A battery of two cell rows lies in a folded steel trough, open at both ends. At one end we need a wall that closes it and takes the thrust that keeps the cells squeezed together.

Datum is the middle of the trough's floor, inside. The trough is 363 mm wide inside, its lower corners have a 3 mm radius, and its sides bend outward over a 6 mm radius into brims that lie 229 mm up. A foam gasket under the lid seals on brims and wall alike.

Four M8 screws come in from outside and press on a loose plate in front of the cells, two on each row. The rows' middles are 89.5 mm left and right, and the cells reach from 3 to 203 mm up. Each row pushes back with about 1.7 kN. The trough must stay splash-tight. 60 a year.

Thrust sets the thickness. Four screws share 3.4 kN, 0.85 kN each. I put them 50 mm above and below the cells' mid-height, at 53 and 153 mm, so each row is pressed evenly. Counting the wall as held only at the floor, the moment is 2 x 850 x (53 + 153) = 350 N m. An 8 mm plate, 363 mm wide, then sees 90 MPa; the welds up both sides bring it lower.

Eight millimetres also gives an M8 thread a full diameter of length, so the screws need no nuts. Their heads stand clear of the wall and seal nothing, so they go in with medium thread locker, which keeps splashes out of the threads and the screws from backing out.

The plate is S235, laser-cut to the trough's inside with 3 mm radii at the lower corners, tapped, and welded in tight along floor and sides. At 229 mm high it ends level with the brims. Where the trough's sides bend out, the straight edges leave a notch 6 mm wide and 6 mm deep on each side, too deep for the gasket to fill. So the welds up the sides run on into both notches and fill them, and are ground flush with brims and wall, so that the gasket crosses without a step.

The part in build123d (millimetres):

```python
"""Tray wall, drawn lying flat: the origin is the middle of the trough's floor, y runs up, and z runs away from the cells, from the inner face to the outer."""

from build123d import *

SHEET_T = 3
CELL = (54, 174, 200)
PAD_T = 3
PAD_H = CELL[2]
ROW_GAP = 5
TRAY_H = 232
THRUST_T = 8
CLAMP_PITCH = 100
TRAY_W = 2 * CELL[1] + 3 * ROW_GAP
ROW_Y = (CELL[1] + ROW_GAP) / 2
STANDING = (Align.CENTER, Align.MIN)


def corners(across, up):
    return [(i * across / 2, j * up / 2) for i in (-1, 1) for j in (-1, 1)]


def shifted(points, *centres):
    return [(x + cx, y + cy) for cx, cy in centres for x, y in points]


CLAMP_SCREWS = shifted(corners(2 * ROW_Y, CLAMP_PITCH), (0, PAD_T + PAD_H / 2))


def holes(points, d):
    """Through holes along z."""
    with Locations(*points):
        Hole(d / 2)


def tray_section(height):
    """The inside of the trough, up to this height."""
    with BuildSketch() as outline:
        Rectangle(TRAY_W, height, align=STANDING)
        fillet(outline.vertices().group_by(Axis.Y)[0], SHEET_T)
    return outline.sketch


# The upper corners stay square: weld fills the notches between them and the trough's bends, ground flush for the gasket.
with BuildPart() as wall:
    extrude(tray_section(TRAY_H - SHEET_T), THRUST_T)
    holes(CLAMP_SCREWS, 8)

result = wall.part
```
